The cloth cover at the back of a waist belt needs a panel that closes its left side and can be opened for washing.

Take x to the wearer's right from the middle of the back, y forward from the plane of the frame's struts, and z up. The belt's outer face is upright at x = -150 from y = 104 forward. A hook-and-loop patch 3 mm thick sits there, from y = 104 to 120 and z = 91 to 111.

At the rear, this panel lies over the cover's back panel. The visible edge must follow a line from y = -14, z = 46 to y = 45, z = 150, and the back panel runs 10 mm under it. At that seam the back panel's outer face is at about x = -138 for y = 0.

Beside the patch, the belt's edges are at about z = 62 and 140. Outdoor wear in rain; 800 a year.

Between the rear seam and the patch nothing needs to be followed closely, so the panel runs straight across the gap. It is flat for most of its length and turns parallel to the belt through a 31 mm radius near y = 100. That lets it be cut from flat 1 mm nylon with no darts. Hot cutting seals the edges.

Its inner face ends at x = -153, exactly on the 3 mm patch, and the panel stops at y = 120 with the patch's front edge.

The rear edge follows the given slanting line and takes the stitching over the 10 mm lap. The panel is about 78 mm high at the top of that seam and 64 mm at the front. Both its long edges stay within the height of the belt, and the front end still covers the patch with more than 15 mm to spare above and below.

CAD program (CadQuery, mm):

```python
"""Waist side left."""

import math
import cadquery as cq


def sin(degrees):
    return math.sin(math.radians(degrees))


def cos(degrees):
    return math.cos(math.radians(degrees))


def tan(degrees):
    return math.tan(math.radians(degrees))


def polar(radius, degrees, centre=(0, 0)):
    return centre[0] + radius * cos(degrees), centre[1] + radius * sin(degrees)


FOOT_X = 106
BELT_FLAT = 62
BELT_BACK_R = 88
BELT_SIDE_X = BELT_FLAT + BELT_BACK_R
COVER_T = 1
TAPE_T = 3
WAIST_EDGE = [(116, 46), (160, 76), (160, 128), (138, 150)]  # (x, z)
WAIST_SIDE, WAIST_SIDE_R, WAIST_END = (100, 81.5), 30, 120
SIDE_SEAM = ((-14, 46), (45, 150))  # (y, z)


def waist_last(level):
    """The right side of the waist, from the foot's side out to the belt's side."""
    y, bearing = WAIST_SIDE
    turn = 90 - bearing
    side_x = BELT_SIDE_X + TAPE_T - COVER_T
    centre = (side_x - WAIST_SIDE_R, y + WAIST_SIDE_R * tan(turn / 2))
    radius = WAIST_SIDE_R + level
    bend = polar(radius, -turn, centre)
    front = polar(-150, bearing, bend)
    return (
        cq.Workplane("XY")
        .moveTo(FOOT_X, front[1])
        .lineTo(*front)
        .lineTo(*bend)
        .threePointArc(polar(radius, -turn / 2, centre), polar(radius, 0, centre))
        .lineTo(side_x + level, WAIST_END)
        .lineTo(FOOT_X, WAIST_END)
        .close()
        .extrude(200)
    )


def behind_side_seam():
    (y0, z0), (y1, z1) = SIDE_SEAM
    low, high = (2 * y0 - y1, 2 * z0 - z1), (2 * y1 - y0, 2 * z1 - z0)
    return (
        cq.Workplane("YZ")
        .polyline([low, high, (-WAIST_END, high[1]), (-WAIST_END, low[1])])
        .close()
        .extrude(200)
    )


waist_trim = cq.Workplane("XZ").polyline(WAIST_EDGE).close().extrude(200, both=True)
waist_side = waist_last(COVER_T).intersect(waist_trim).cut(behind_side_seam())

# the outer wall: two flats and the bend between them
faces = waist_side.faces().filter(lambda f: f.normalAt().x > 0.9).vals()
first, *others = [face.thicken(COVER_T) for face in faces]
panel = first.fuse(*others, tol=1e-3).clean()

result = cq.Workplane(obj=panel).mirror("YZ")
```
